Scaling needles are the wearing part of this tool: 19 work side by side in each, so we need 190,000 a year for new tools, and spares on top.

Take the driver's face as zero, distances forward. The needle's rear end lies there at rest and is struck about 65 times a second; a blow of roughly 3 J is shared by all 19. From 7 to 13 mm stands the floor of a steel holder, with 3.2 mm holes spaced 5.0 mm apart. Each is countersunk to 4.2 mm, at 30° to the axis, on the driver's side. The needle must slide in its hole, fly about 5 mm and then be caught there. The tube round the bundle ends at 113 mm, and at least 50 mm of needle must show beyond it. The other end chips rust, paint and weld slag off steel, in the wet.

At 190,000 a year the needle has to come straight from wire. It is 3 mm C45 wire, cut square at the tip, with the head formed in one blow.

The head is 4.5 mm across, one and a half times the wire, which a single blow can form. It also leaves 0.5 mm to its neighbours at 5.0 mm spacing. It is 3 mm long, including a 30° cone that lands in the holder's countersink over a full ring instead of on an edge. In the 7 mm behind the floor that gives 5.0 mm of flight.

A length of 180 mm puts the tip 67 mm beyond the tube. That is 17 mm more than asked, which can wear away before the needle is too short.

It is hardened to 50 HRC, hard enough to chip slag yet not so hard that it snaps when bent, and blackened against rust.

The part in OpenSCAD (millimetres):

```openscad
// Needle. X = 0 is the struck face of the head; the tip is cut square.

$fn = 96;

BREAK = 0.3;
NEEDLE_D = 3;
NEEDLE_L = 180;
NEEDLE_HEAD_D = 4.5;
NEEDLE_HEAD_L = 3;
NEEDLE_CONE = 30;
NEEDLE_CONE_L = (NEEDLE_HEAD_D - NEEDLE_D) / 2 / tan(NEEDLE_CONE);

// [x, diameter]
NEEDLE_OUTLINE = [
    [-NEEDLE_L, NEEDLE_D],
    [-NEEDLE_HEAD_L, NEEDLE_D],
    [NEEDLE_CONE_L - NEEDLE_HEAD_L, NEEDLE_HEAD_D],
    [-BREAK, NEEDLE_HEAD_D],
    [0, NEEDLE_HEAD_D - 2 * BREAK],
];

module needle() {
    rotate([0, 90, 0])
        rotate_extrude()
            polygon([
                [0, -NEEDLE_L],
                for (p = NEEDLE_OUTLINE) [p[1] / 2, p[0]],
                [0, 0],
            ]);
}

needle();
```
